A robot's sensor body, about 20 kg, hangs from its trolley by this part. Take the middle of its top face as datum, y to the rear. The trolley's four M10 bolts are at x ±95, y −30 and 210. A sheet-steel hood, 307 × 527 mm inside, drops over it and rests on its top. The hood's own top has an opening of 224 × 498 mm in the middle, where the trolley's bolts pass; a bead of sealant round its edge keeps water out of the lap. The hood is held by M5 screws from outside: at (±142, 0) from above, and through each end wall at x ±13, 16.5 mm down. Below hang a camera bracket, on M4 at x ±41, y −193.5 and −153.5, and four safety ropes, on M4 at x ±88, y −136 and 248. An M12 cable gland goes at (88, −112). The fitter who drives the hood's screws can't hold nuts inside. The load's centre is near the datum. Water drips on it. 40 a year.

With the load near y = 0, the front bolts carry 210/240 of it, about 86 N each. That is little, but flat sheet would sag and shake. I fold a shallow pan from 1.9 mm DC01, open downwards, with 24 mm walls that stiffen it and give the end screws something to hold. It measures 306 × 526 mm outside, 0.5 mm a side less than the hood. The long walls cover the edges of the short ones.

The hood's screws need captive threads, so six 6.4 mm holes take M5 clinch nuts. Eight 4 mm holes take M4 clinch studs for bracket and ropes, whose heads lie flush with the top. The M10 holes are 11 mm and the gland's 12.3 mm. Everything is cut in the flat blank, and powder coat keeps the drips off the steel.

The model, in FreeCAD:

```python
"""Roof. The body's frame: it hangs from the trolley and carries the hood. Its top lies on z = 0."""

import math
import FreeCAD as App
import Part
from FreeCAD import Vector

Y, Z = Vector(0, 1, 0), Vector(0, 0, 1)
BOTH = (1, -1)
CLEAR = {3: 3.4, 4: 4.5, 5: 5.5, 6: 6.6, 8: 9, 10: 11}  # clearance holes, ISO 273 medium
CLINCH = {3: (6.3, 4.2, 1.5), 4: (7.9, 5.4, 2), 5: (8.7, 6.4, 2)}  # self-clinching nuts: body, shank, height
THIN = 1.52
MEDIUM = 1.9
HANGER_BOLTS = [(k * 95, e * 120) for k in BOTH for e in BOTH]  # four M10
BODY_Y = -90
HOOD_L = 530
HOOD_W = 310
HOOD_TOP = -132
SHEET_PLAY = 0.5
CORNER_GAP = 0.2
ROOF_H = 24
TRAY_L, TRAY_W = HOOD_L - 2 * (THIN + SHEET_PLAY), HOOD_W - 2 * (THIN + SHEET_PLAY)
ROOF_Z = HOOD_TOP - THIN
END_SCREW_X = 13
END_SCREW_Z = -150
TOP_SCREW_X = 142
WINDOW_L = 19.5
FRONT_CAMERA = (56, 90, 60)
FRONT_NOSE = (54, 22)
CAMERA_BRACKET = (60, 18, 60)
COLLAR_FITTED = 3.5
GLASS_Y = THIN + WINDOW_L - HOOD_L / 2  # the glass's inner face
FRONT_CAMERA_Y = GLASS_Y + COLLAR_FITTED + FRONT_NOSE[1] + FRONT_CAMERA[1] / 2
READER_GLAND = (88, -112)
DECK_POSTS = [(k * 88, y) for k in BOTH for y in (-120, 0, 232)]
LANYARD_REACH = 16
LANYARD_POSTS = [(x, y) for x, y in DECK_POSTS if y]
LANYARD_STUDS = [(x, y + math.copysign(LANYARD_REACH, y)) for x, y in LANYARD_POSTS]


def corners_of(length, width):
    return [(i * length / 2, j * width / 2) for i in BOTH for j in BOTH]


def drilled(d, depth, spots, axis=Z):
    """Holes that start at the spots and run depth against axis."""
    return [Part.makeCylinder(d / 2, depth, Vector(*spot), axis * -1) for spot in spots]


def rounded_block(width, length, bottom, top, radius):
    """A block centred on the z axis, its lower edges along y rounded."""
    block = Part.makeBox(width, length, top - bottom, Vector(-width / 2, -length / 2, bottom))
    edges = [e for e in block.Edges
             if abs(e.CenterOfMass.z - bottom) < 1e-6 and abs(e.CenterOfMass.y) < 1e-6]
    return block.makeFillet(radius, edges)


def bent(width, length, depth, thickness):
    """A channel of sheet along y, bent to an inside radius of one thickness."""
    outside = rounded_block(width, length, 0, depth, 2 * thickness)
    inside = rounded_block(width - 2 * thickness, length, thickness, depth, thickness)
    return outside.cut(inside)


def folded_pan(length, width, depth, t):
    """A pan folded from one blank, its floor on z = 0; the long walls cover the edges of the short ones."""
    x, y, ear = (width - t) / 2, (length - t) / 2, 2 * t + 1
    short = width - 2 * (t + CORNER_GAP)
    pan = bent(width, length - 4 * t, depth, t)
    parts = [bent(length, width - 4 * t, depth, t).rotated(Vector(0, 0, 0), Z, 90)]
    for k in BOTH:
        parts.append(Part.makeBox(t, length, depth - ear, Vector(k * x - t / 2, -length / 2, ear)))
        parts.append(Part.makeBox(short, t, depth - ear, Vector(-short / 2, k * y - t / 2, ear)))
    return pan.fuse(parts).removeSplitter()


def side_screws():
    """Screws through the hood's walls, as (spot, axis), from the outer face of the sheet inside."""
    return [((k * END_SCREW_X, e * TRAY_L / 2, END_SCREW_Z), Y * e) for e in BOTH for k in BOTH]


def lifted(spot, z):
    """A spot of the body, measured from the level z."""
    return spot[0], spot[1], spot[2] - z


ROOF_BOLTS = [(x, y - BODY_Y) for x, y in HANGER_BOLTS]
BRACKET_STUDS = [(x, FRONT_CAMERA_Y + y) for x, y in corners_of(CAMERA_BRACKET[0] + CAMERA_BRACKET[1] + 4, CAMERA_BRACKET[2] - 20)]

roof = folded_pan(TRAY_L, TRAY_W, ROOF_H, MEDIUM).rotated(Vector(0, 0, 0), Y, 180)

holes = []
for d, spots in (
    (CLEAR[10], ROOF_BOLTS),
    (CLINCH[5][1], [(k * TOP_SCREW_X, 0) for k in BOTH]),
    (4, BRACKET_STUDS + LANYARD_STUDS),
    (12.3, [READER_GLAND]),
):
    holes += drilled(d, MEDIUM, [(x, y, 0) for x, y in spots])
for spot, axis in side_screws():
    holes += drilled(CLINCH[5][1], MEDIUM, [lifted(spot, ROOF_Z)], axis)

result = roof.cut(holes)
Part.show(result)
```
